- Mounts the throttle servo on the side of an engine's oil sump.
- Datum: the throttle spindle. Distances are forward and up.
- The sump offers a flat side face with M6 threads at (180, 60) and (240, 60). Its underside is at 40 up, with free space beneath.
- The servo's output shaft must be at (200, 0), with its mounting face level with the sump's side.
- The servo weighs 0.7 kg and measures 38 × 81 mm on that face. Its M5 threads are at 188 and 255 forward, 12 mm above and below the shaft. The shaft boss needs an 18 mm hole.
- The pushrod pulls with up to 340 N, 50 mm below the shaft.
- A 36 mm intake pipe enters the sump at (140, 100).
- Engine heat and vibration; six a year.

The servo belongs under the sump, but the only threads are on the sump's side. A flat plate that hangs down past the edge solves this without a bend: the sump and the servo both touch its inner face.

I cut it by laser from 4.76 mm 6061. It is 102 mm square with 10 mm corners, and it stays clear of the intake pipe. Two 6.6 mm holes take the sump screws. Below them are the 18 mm shaft hole and four 5.5 mm holes for the servo.

The pushrod's line is 110 mm below the sump screws. 340 N × 110 mm over their 60 mm spacing gives 620 N; with half the direct pull, each screw takes about 650 N in the plane of the plate, where it is stiff. Out of plane, the plate carries the servo's shaking weight and the twist from the pushrod, which runs 23 mm outside the sump's face. That should be checked on the running engine.

The model, in build123d:

```python
"""Throttle plate. x runs forward and y up, with the throttle spindle at (-430, -300); z = 0 is the middle of the plate, and z points away from the sump."""

import math
from collections import namedtuple
from build123d import *

THIN_PLATE = 4.76
ROUTED = 7  # radius of routed corners
PITCH = {3: 0.5, 4: 0.7, 5: 0.8, 6: 1, 8: 1.25, 10: 1.5, 11.11: 1.27, 12: 1.75, 14: 1.5, 24: 1.5}
CLEAR = {3: 3.4, 4: 4.5, 5: 5.5, 6: 6.6, 8: 9, 10: 11, 12: 13.5}
Servo = namedtuple("Servo", "thick long high rated peak grams")
SERVOS = {"Light": Servo(38, 81, 96, 9, 17, 700), "Medium": Servo(58, 124, 119, 17, 34, 1350), "Heavy": Servo(58, 122, 124, 40, 68, 1400)}
SERVO_SEAT = 23
SHAFT_D = 14
ARM = 50
THROTTLE_ROD = 200
CRANK_Z = 1205
THROTTLE_AT = (-430, -300)


def sin(angle):
    return math.sin(math.radians(angle))


def cos(angle):
    return math.cos(math.radians(angle))


Bore = namedtuple("Bore", "at along d depth how", defaults=("drill",))  # how: drill, counterbore (plain or fitted), ream (through or blind), tap, tap through, or tap into a cross hole
X, Y, Z = Vector(1, 0, 0), Vector(0, 1, 0), Vector(0, 0, 1)


def peg(start, along, d, length):
    return Solid.make_cylinder(d / 2, length, Plane(start, z_dir=along))


def drill(bores):
    """A blind tapped hole has its core drilled three pitches further."""
    for bore in bores:
        add(peg(bore.at, bore.along, bore.d, bore.depth), mode=Mode.SUBTRACT)
        if bore.how == "tap":
            add(peg(bore.at, bore.along, round(bore.d - PITCH[bore.d], 1), bore.depth + 3 * PITCH[bore.d]), mode=Mode.SUBTRACT)


def outline(*runs, rounded=(), radius=ROUTED):
    """A face from corners and curves (lists of points; three points make an arc), joined by lines. The corners in rounded get the radius."""
    runs = [[Vector(*p) for p in run] if isinstance(run, list) else [Vector(*run)] for run in runs]
    edges = []
    for run, following in zip(runs, runs[1:] + runs[:1]):
        if len(run) > 1:
            edges.append(Edge.make_three_point_arc(*run) if len(run) == 3 else Edge.make_spline(run))
        if (run[-1] - following[0]).length > 1e-6:
            edges.append(Edge.make_line(run[-1], following[0]))
    face = Face(Wire(edges))
    corners = [v for v in face.vertices() if any((Vector(v) - Vector(*p)).length < 1e-3 for p in rounded)]
    face = face.fillet_2d(radius, corners) if corners else face
    return face if face.normal_at().Z > 0 else -face


def window(x, y, radius=ROUTED, plane=Plane.XY):
    """A rectangle from its two spans, laid from the plane onto z = 0."""
    corners = [tuple(plane.from_local_coords(p))[:2] for p in ((x[0], y[0]), (x[1], y[0]), (x[1], y[1]), (x[0], y[1]))]
    return outline(*corners, rounded=corners if radius else (), radius=radius)


def within(outer, inner):
    return Plane(outer.location * inner.location)


Link = namedtuple("Link", "plane servo shaft turn pin rod side")  # in the plane of the rod: the servo's shaft, its case's turn, the driven pin; side: where the arm points


def servo_bores(size):
    servo = SERVOS[size]
    return [Bore((x, y * (servo.thick / 2 - 7), 0), -Z, 5, 13, "tap") for x in (7 - servo.thick / 2, servo.long - servo.thick / 2 - 7) for y in (1, -1)]


def servo_seat(link):
    return within(link.plane, Plane((*link.shaft, -SERVO_SEAT), x_dir=(cos(link.turn), sin(link.turn), 0), z_dir=Z))


def servo_holes(size, seat, plate):
    """The holes that a servo asks of the plate it is screwed to."""
    spots = [((0, 0, 0), SHAFT_D + 4), *((bore.at, CLEAR[5]) for bore in servo_bores(size))]
    return [(*tuple(plate.to_local_coords(seat.from_local_coords(at)))[:2], d) for at, d in spots]


SUMP_HALF = 130
THROTTLE_SCREWS = [(-250, -240), (-190, -240)]


def throttle_link():
    return Link(Plane((SUMP_HALF + SERVO_SEAT, THROTTLE_AT[0], CRANK_Z + THROTTLE_AT[1]), x_dir=Y, z_dir=X), "Light", (THROTTLE_ROD, 0), 0, (0, -ARM), THROTTLE_ROD, -1)


THROTTLE_PLATE = Plane((SUMP_HALF + THIN_PLATE / 2, 0, CRANK_Z), x_dir=Y, z_dir=X)
shape = window((-264, -162), (-328, -226), 10)
thick = THIN_PLATE
holes = [*((y, z, CLEAR[6]) for y, z in THROTTLE_SCREWS), *servo_holes("Light", servo_seat(throttle_link()), THROTTLE_PLATE)]
windows = ()
bores = ()

with BuildPart() as plate:
    with BuildSketch(Plane.XY.offset(-thick / 2)):
        add(shape)
        for x, y, d in holes:
            with Locations((x, y)):
                Circle(d / 2, mode=Mode.SUBTRACT)
        for opening in windows:
            add(opening, mode=Mode.SUBTRACT)
    extrude(amount=thick)
    drill(bores)

result = plate.part
```
